Depots change the carton gripper on their robot often, and its bolt pattern is wider than the robot's tool flange, so a piece is needed between the two, 200 a year. The flange follows ISO 9409-1-40-4-M6: four M6 threads on a 40 mm circle, a 25 mm recess 4 deep, and a 6 mm dowel on the same circle, midway between two threads and standing 6 mm proud. The gripper has eight M6 threads on a 96 mm circle, and its face should lie no more than 50 mm from the flange. Gripper and carton weigh 10 kg, and the wrist can put 51 N m across the joint and 23 N m about its axis.

Two bolt circles on one axis make a turned piece: a 60 mm hub for the flange and a 112 mm disc for the gripper. It is C45, because the gripper's seat and holes wear with every change. That costs weight, about 1.2 kg.

A 3 mm spigot centres it in the flange's recess, and a reamed hole takes the dowel. The four flange screws sit deep in the hub, with 11 mm under their heads, and are reached through a 63 mm recess in the disc. Outside their 11 mm counterbores 4.5 mm of hub remain.

The disc is 13 mm thick and has eight 6.6 mm holes. Its back stands 25 mm off the flange, so the gripper's screws go in from behind, outside the hub, and the adapter stays on the robot. In all it adds 38 mm. A shallow groove runs round the rim.

The part in CadQuery (millimetres):

```python
"""Adapter. The flange's face is at z = 65 and the gripper's at z = 103; the origin is the robot's wrist centre."""

import cadquery as cq

WRIST = 65
SLIP = 0.02
CLEARANCE = {3: 3.4, 4: 4.5, 5: 5.5, 6: 6.6, 8: 9, 10: 11, 12: 13.5, 16: 18}  # ISO 273 medium, but for M16, which has 17.5 there
SPOTFACE = {3: 6.5, 4: 8, 5: 10, 6: 11, 8: 15, 10: 18, 12: 20, 16: 33}  # DIN 974

TOOL_SCREWS = (20, 45, 360, 4)  # radius, start angle, sweep, count
TOOL_DOWEL = [(20, 0)]
TOOL_RECESS = (25, 4)
ADAPTER_HUB, ADAPTER_DISC, ADAPTER_HOLES = (60, 90), (112, 103), (48, 22.5, 360, 8)
ADAPTER_SCREW_SEAT, ADAPTER_GROOVE = WRIST + 11, (ADAPTER_DISC[0] - 2, ADAPTER_HUB[1] + 4, ADAPTER_HUB[1] + 6)

chamfer = 1
bottom, floor, top = WRIST - 3, ADAPTER_HUB[1] + 5, ADAPTER_DISC[1]
spigot_r, hub_r, disc_r = (TOOL_RECESS[0] - SLIP) / 2, ADAPTER_HUB[0] / 2, ADAPTER_DISC[0] / 2
bore_r, recess_r = 18 / 2, 63 / 2

# The half section (r, z), anticlockwise, with a chamfer on each square outer corner
section = [
    (spigot_r - chamfer, bottom),
    (spigot_r, bottom + chamfer),
    (spigot_r, WRIST),
    (hub_r - chamfer, WRIST),
    (hub_r, WRIST + chamfer),
    (hub_r, ADAPTER_HUB[1]),
    (disc_r - chamfer, ADAPTER_HUB[1]),
    (disc_r, ADAPTER_HUB[1] + chamfer),
    (disc_r, top - chamfer),
    (disc_r - chamfer, top),
    (recess_r + chamfer, top),
    (recess_r, top - chamfer),
    (recess_r, floor),
    (bore_r + chamfer, floor),
    (bore_r, floor - chamfer),
    (bore_r, bottom + chamfer),
    (bore_r + chamfer, bottom),
]
part = cq.Workplane("XZ").polyline(section).close().revolve(360, (0, 0, 0), (0, 1, 0))

# Groove round the disc
d, z0, z1 = ADAPTER_GROOVE
part = part.cut(cq.Workplane("XY").workplane(offset=z0).circle(d).circle(d / 2).extrude(z1 - z0))

# Screws: spot faces in the seat, and clearance holes under them
seat = cq.Workplane("XY").workplane(offset=ADAPTER_SCREW_SEAT)
part = part.cut(seat.polarArray(*TOOL_SCREWS).circle(SPOTFACE[6] / 2).extrude(top - ADAPTER_SCREW_SEAT))
part = part.cut(seat.polarArray(*TOOL_SCREWS).circle(CLEARANCE[6] / 2).extrude(-12))

# Gripper screws
part = part.cut(
    cq.Workplane("XY").workplane(offset=top).polarArray(*ADAPTER_HOLES).circle(CLEARANCE[6] / 2).extrude(-14)
)

# Dowel: the stock drill goes 1 deeper than the reamer
flange = cq.Workplane("XY").workplane(offset=WRIST)
part = part.cut(flange.pushPoints(TOOL_DOWEL).circle(5.8 / 2).extrude(8))
part = part.cut(flange.pushPoints(TOOL_DOWEL).circle(6 / 2).extrude(7))

result = part
```
